In a camera lens, a cemented glass doublet of about 30 g rests on a seat in a tube. This part holds it there from the front. Distances run rearward from the centre of the doublet's front face.

- The doublet is 33.95 mm across; its front face is convex, of 22.4 mm radius.
- The tube has an M35 x 0.5 female thread, usable from 1.1 to 6.8 mm.
- The next glass sits at 1.1 mm, so nothing may come further forward.
- Light converges toward the rear. Keep 32 mm clear where the part meets the glass, and more in front of that.
- No bright surface may face the light.
- It must go in and come out from the front, with the next glass removed.
- Production is 10,000 lenses a year, one in each.

The ring touches the glass near its rim, outside the light. A 32.4 mm bore meets the 22.4 mm sphere 6.9 mm behind its centre, and that fixes the ring's rear face.

It is 3.1 mm high: after the chamfers about 2.5 mm of thread is left, five turns, which is plenty for a 30 g doublet. The front face lies 3.8 mm back, well clear of the next glass.

The bore widens to 33.4 mm toward the front, following the wider light there. Two slots, 1.5 mm wide and 0.8 mm deep, take a spanner from the front.

It is turned from 6061-T6, threaded, parted off, slotted and anodised black. Both thread ends are chamfered 0.3 mm so that the fine thread starts cleanly.

CAD program (FreeCAD, mm):

```python
"""Doublet ring. z runs forward, and the centre of the doublet's front face is at z = 47.8."""

from math import sqrt
import FreeCAD as App
import Part
from FreeCAD import Vector

EDGE = 0.3
SPANNER_W, SPANNER_DEPTH = 1.5, 0.8  # the two slots in the front face
BARREL_D = 51
FACES = [(53.3, 35.2), (48, 117), (47.8, 22.4), (41, 40.7), (39, 16.7), (23.6, -27.8), (19.6, -39.8), (12.9, -254), (10.4, -65.1)]
DOUBLET_THREAD = 35
DOUBLET_BORE = 32.4
DOUBLET_RING_END = 44


def face_z(face, d):
    """Height of a glass face at diameter d."""
    z, radius = FACES[face]
    return z - radius * (1 - sqrt(1 - (d / 2 / radius) ** 2))


DOUBLET_RING_FROM = face_z(2, DOUBLET_BORE)
DOUBLET_RING = [
    (DOUBLET_BORE / 2, DOUBLET_RING_FROM),
    (DOUBLET_THREAD / 2 - EDGE, DOUBLET_RING_FROM),
    (DOUBLET_THREAD / 2, DOUBLET_RING_FROM + EDGE),
    (DOUBLET_THREAD / 2, DOUBLET_RING_END - EDGE),
    (DOUBLET_THREAD / 2 - EDGE, DOUBLET_RING_END),
    ((DOUBLET_BORE + 1) / 2, DOUBLET_RING_END),
]

slots = Part.makeBox(
    BARREL_D,
    SPANNER_W,
    2 * SPANNER_DEPTH,
    Vector(-BARREL_D / 2, -SPANNER_W / 2, DOUBLET_RING_END - SPANNER_DEPTH),
)

points = [Vector(r, 0, z) for r, z in DOUBLET_RING]
profile = Part.Face(Part.makePolygon(points + [points[0]]))
ring = profile.revolve(Vector(0, 0, 0), Vector(0, 0, 1), 360).cut(slots)

result = ring
Part.show(result)
```
